In a battery robot's power circuits, a fuse and two contactors stand in a row. Design the conductor that joins each to the next.

- It lies on two M6 studs, 46 mm apart and level with each other. The studs stand 10 mm high.
- A lock nut, 7 mm high and 10 mm across flats, holds it on each stud.
- The units are screwed down separately, so the stud spacing can be off by 0.5 mm.
- Current: 36 A continuous in the lamp circuit, behind a 50 A fuse.
- Indoor air, warm, with traces of disinfectant.
- Needed: 1,200 a year.

A short rigid bar beats a cable with two lugs here: it has no crimps and can't be fitted the wrong way round. I cut it by laser from 2 mm copper sheet, 16 mm wide and 62 mm long with round ends.

The narrowest section is beside a hole: (16 − 6.6) × 2 = 18.8 mm². At 36 A that is 1.9 A/mm², and at the fuse's 50 A still only 2.7, so the bar stays cool.

Thickness is limited by the stud. Bar and nut together take 9 of its 10 mm, so the nut's locking collar grips full thread. The 6.6 mm holes let the spacing stray by 0.6 mm.

The edges are tumbled smooth, and 5 µm of tin keeps the contact faces from tarnishing.

The model, in CadQuery:

```python
"""Link bar."""

import cadquery as cq

LINK_PITCH = 46
LINK_T = 2
CLEAR = {3: 3.4, 4: 4.5, 5: 5.5, 6: 6.6, 8: 9, 10: 11}

SIDES = (1, -1)

result = (
    cq.Workplane("XY")
    .slot2D(LINK_PITCH + 16, 16, 90)
    .extrude(LINK_T)
    .pushPoints([(0, s * LINK_PITCH / 2) for s in SIDES])
    .circle(CLEAR[6] / 2)
    .cutThruAll()
)
```
